This pulley drives the circular saw at the tip of a combat robot's arm. Distances run along the axle from the arm's near side plate.

- Belt: HTD 5M, 9 wide, centred at 7.7; 24 teeth.
- Blade: its near face is at 16 and is clamped against this part.
- An aluminium spigot, 14.98 across, comes through the blade as far as 3.2 and centres the pulley.
- A thrust bearing, 16 across and 2.3 thick, runs on the pulley's near end. Its running face must stand 0.9 from the plate, where a 0.8 washer lies.
- Four M3 screws on a 24.5 circle come through the blade, with tips at 1.3. Their locknuts are 5.5 across flats and 4 high.
- Side plate heads are 44 across; stay inside them.
- 12,600 rpm, 0.69 N m peak, some bearing heat.
- Two a year, no moulds.

At two a year the teeth are printed, solid, in ABS, which stands bearing heat better than PLA. The pulley starts 1 mm off the side plate and is 15 long, up to the blade.

It prints on its flat near flange. The far flange is coned on the belt's side so that it needs no support. Both are 42 across, inside the plate heads, with a 9.8 track between them for the 9 mm belt.

A recess 16.1 across and 2.2 deep centres the thrust bearing. The bore is reamed to 15 for the spigot, so its fit does not depend on the print. How true the teeth run to the bore still does.

The nuts sit in hexagonal pockets 5.2 deep, open at the near end, where they cannot turn. Each pocket has a flat facing outward. That keeps 1.15 mm of plastic under the belt groove above it, where a corner would leave about 0.7.

CAD program (CadQuery, mm):

```python
"""Blade pulley. z = 0 is the near flange's face. It sits on the clamp ring's spigot, and the blade bears on its far flange."""

import math
import cadquery as cq

PLATE_T = 10  # near side plate; PULLEY_Y and BLADE_Y run from its outer face, the brief's distances from its inner one
FLOAT = 0.1  # end float at each shim and thrust bearing
THRUST_D, THRUST_T, THRUST_WASHER_T = 16, 2.3, 0.8  # needle thrust bearing AX 8 16 on its washer CP 8 16
THRUST_ROOM = THRUST_WASHER_T + FLOAT + THRUST_T
PULLEY_GAP = 1  # from the near side plate
PULLEY_Y = PLATE_T + PULLEY_GAP
THRUST_RECESS_D, THRUST_RECESS = THRUST_D + 0.1, THRUST_ROOM - PULLEY_GAP
LEAD_IN, SEAT_EDGE, LAYER = 0.5, 0.3, 0.2  # printed heights come in whole layers
CLEARANCE = {3: 3.4, 4: 4.5, 5: 5.3}
PITCH = 5
PITCH_LINE = 0.57
GROOVE_R = 1.65
TOOTH_SINK = 0.57
ARM_PULLEY_TEETH = 24
ARM_BELT_W = 9
FLANGE_R = 21
FLANGE_T = 1.8
FLANGE_SLOPE = 0.75
BELT_PLAY = 0.8
ARM_TRACK = ARM_BELT_W + BELT_PLAY
BLADE_BORE = 15
BLADE_Y = 26
BLADE_SCREW_R = 24.5 / 2
BLADE_SCREWS = 4
BLADE_NUT_DEPTH, NUT_PLAY = 5.2, 0.3
LOCKNUT = {3: (5.5, 2.4, 4), 5: (8, 4.7, 6.2), 6: (10, 5.2, 7)}  # flats, hexagon's height, whole height


def pitch_radius(teeth):
    return teeth * PITCH / (2 * math.pi)


def cone_height(flange_r, teeth):
    return LAYER * round((flange_r - pitch_radius(teeth) + PITCH_LINE) * FLANGE_SLOPE / LAYER)


def turned(*points):
    """A solid of revolution about z through (radius, z) points."""
    return cq.Workplane("XZ").polyline(points).close().revolve(360, (0, 0, 0), (0, 1, 0))


def bore(d, z0, z1, lead_in=LEAD_IN):
    """A hole with a lead-in at both mouths."""
    r = d / 2
    return turned((0, z0), (r + lead_in, z0), (r, z0 + lead_in), (r, z1 - lead_in), (r + lead_in, z1), (0, z1))


def nut_pocket(d, depth):
    corners = (LOCKNUT[d][0] + NUT_PLAY) / math.cos(math.pi / 6)
    return cq.Workplane("XY").polygon(6, corners).extrude(depth)


def toothed_track(teeth, z0, width, flange_r, flange_top):
    """A 5M pulley's teeth, one groove on +x, with the coned flange above them."""
    tip_r = pitch_radius(teeth) - PITCH_LINE
    cone = cone_height(flange_r, teeth)
    return (
        cq.Workplane("XY", origin=(0, 0, z0))
        .circle(tip_r)
        .extrude(width)
        .polarArray(tip_r - TOOTH_SINK + GROOVE_R, 0, 360, teeth)
        .slot2D(4 * GROOVE_R, 2 * GROOVE_R)
        .cutBlind(width)
        .edges("|Z")
        .filter(lambda e: math.hypot(e.Center().x, e.Center().y) > tip_r - 0.01)
        .fillet(0.3)
        .union(turned((0, z0 + width), (tip_r, z0 + width), (flange_r, z0 + width + cone), (flange_r, flange_top), (0, flange_top)))
    )


def thrust_recess(face, floor):
    """It centres a thrust bearing, whose plate lies on the spigot's end, as the bore's lead-in takes up the whole floor."""
    r, edge = THRUST_RECESS_D / 2, math.copysign(SEAT_EDGE, floor - face)
    return turned((0, face), (r + SEAT_EDGE, face), (r, face + edge), (r, floor), (0, floor))


seat = BLADE_Y - PULLEY_Y
pulley = (
    cq.Workplane("XY")
    .circle(FLANGE_R)
    .extrude(FLANGE_T)
    .union(toothed_track(ARM_PULLEY_TEETH, FLANGE_T, ARM_TRACK, FLANGE_R, seat))
    .cut(thrust_recess(0, THRUST_RECESS))
    .cut(bore(BLADE_BORE, THRUST_RECESS, seat, (THRUST_RECESS_D - BLADE_BORE) / 2))
    .polarArray(BLADE_SCREW_R, 0, 360, BLADE_SCREWS)
    .circle(CLEARANCE[3] / 2)
    .cutBlind(seat)
)
pocket = nut_pocket(3, BLADE_NUT_DEPTH).rotate((0, 0, 0), (0, 0, 1), 30).translate((BLADE_SCREW_R, 0, 0))
for i in range(BLADE_SCREWS):
    pulley = pulley.cut(pocket.rotate((0, 0, 0), (0, 0, 1), i * 360 / BLADE_SCREWS))

result = pulley
```
